At the tail of a mobile robot, this part holds the two contacts for fast charging: 27 V and 45 A for some minutes, many times a day. Datum: x = 0 at the front face, rearward into the robot negative; z = 0 at the underside.

- Contacts: copper strips 72 x 10 x 2, level, centred at z = 10 and 24.5, each with two M4 studs at y = ±22 pointing inward.
- The covers leave an opening 80 wide, from z = −0.5 to 34.
- Two M4 pillars stand at x = −35, y = ±30, tops at z = 0.
- A 3 mm lamp sits behind the cover at y = −48, z = 39.

The charger's sprung contacts press with up to 50 N. Stray metal or a hand must not easily touch a strip. Indoors, with lint. Yearly need: 4,000.

The part must insulate, stay stiff when warm and not feed a fire, so it is moulded in glass-filled nylon of V0 grade.

Each strip lies in its own recess, 10 mm deep. Its face is then 8 mm behind the front, and a wall of 3 mm or more stands between the two poles. At its floor the recess leaves the strip 0.4 mm on each side. Behind it, 2.5 mm of wall takes the studs.

The body is 79 mm wide and 33.5 high, which leaves 0.5 mm to the covers. A foot 3 mm thick runs back to the two pillars. With 50 N on the upper strip the foot's root sees 50 x 23 = 1,150 N mm over 75 x 3 mm: 10 MPa, which is little for this nylon. A small ear on the back holds the lamp, so it needs no bracket.

The model, in build123d:

```python
"""Contact block. Its face lies on x = 0 and its foot on z = 0."""

from build123d import *

BOTH = (-1, 1)
CLEAR = {2: 2.4, 2.5: 2.9, 3: 3.4, 4: 4.5, 5: 5.5, 6: 6.6}  # ISO 273 medium
THIN = 2
WALL = 2.5
NOTCH_W, NOTCH_TOP = 80, 94
LAMP_Y = -48
LAMP_Z = 99
BLOCK_LOW = 60
BLOCK_GAP = 0.5
BLOCK_W, BLOCK_H = NOTCH_W - 2 * BLOCK_GAP, NOTCH_TOP - BLOCK_GAP - BLOCK_LOW
BLOCK_RECESS, BLOCK_FOOT, BLOCK_SCREW, BLOCK_SCREW_Y, BLOCK_FOOT_T = 10, 42, 35, 30, 3
STRIP, STRIP_R, STRIP_Z, STRIP_STUDS = (72, 10, 2), 2, (10, 24.5), 22
RECESS_R = 0.4  # all the room that a strip leaves on its recess's floor
BLOCK_BACK, BLOCK_DRAFT = BLOCK_RECESS + WALL, 0.5
LAMP_D = 3
LAMP_EAR = 9


def place(point, z=(0, 0, 1), x=None):
    """A place whose z points the given way."""
    return Plane(point, x or ((0, 1, 0) if z[0] else (1, 0, 0)), z).location


lamp = (LAMP_Y, LAMP_Z - BLOCK_LOW)
with BuildPart() as block:
    with BuildSketch(Plane.YZ.offset(-BLOCK_BACK)):
        Rectangle(BLOCK_W, BLOCK_H, align=(Align.CENTER, Align.MIN))
    extrude(amount=BLOCK_BACK, taper=1)
    with BuildSketch(Plane.YZ.offset(-BLOCK_BACK)):  # ear that holds the lamp behind its hole
        SlotArc(Edge.make_line((LAMP_EAR - BLOCK_W / 2, BLOCK_H - LAMP_EAR / 2 - 1), lamp), LAMP_EAR)
        with Locations(lamp):
            Circle(LAMP_D / 2 + 0.05, mode=Mode.SUBTRACT)
    extrude(amount=THIN)
    with BuildSketch(Plane((0, 0, 0), (0, -1, 0), (-1, 0, 0))):
        with Locations(*[(0, z) for z in STRIP_Z]):
            RectangleRounded(STRIP[0] + 1.5, STRIP[1] + 1.5, STRIP_R)
    extrude(amount=BLOCK_RECESS, taper=2, mode=Mode.SUBTRACT)
    fillet(block.edges(Select.LAST).group_by(Axis.X)[0], RECESS_R)
    with BuildSketch(Plane((-BLOCK_BACK, 0, 0), (0, -1, 0), (-1, 0, 0))):  # foot
        Rectangle(BLOCK_W - 4, BLOCK_FOOT_T, align=(Align.CENTER, Align.MIN))
    extrude(amount=BLOCK_FOOT - BLOCK_BACK, taper=BLOCK_DRAFT)
    back = block.edges().filter_by_position(Axis.X, -BLOCK_BACK - 0.01, -BLOCK_BACK + 0.01)
    fillet(back.filter_by_position(Axis.Z, 0.01, BLOCK_FOOT_T + 0.01), BLOCK_FOOT_T / 2)
    with Locations(*[(-BLOCK_SCREW, j * BLOCK_SCREW_Y) for j in BOTH]):
        Hole(CLEAR[4] / 2)
    with Locations(*[place((0, j * STRIP_STUDS, z), (1, 0, 0)) for z in STRIP_Z for j in BOTH]):
        Hole(CLEAR[4] / 2)

result = block.part
```
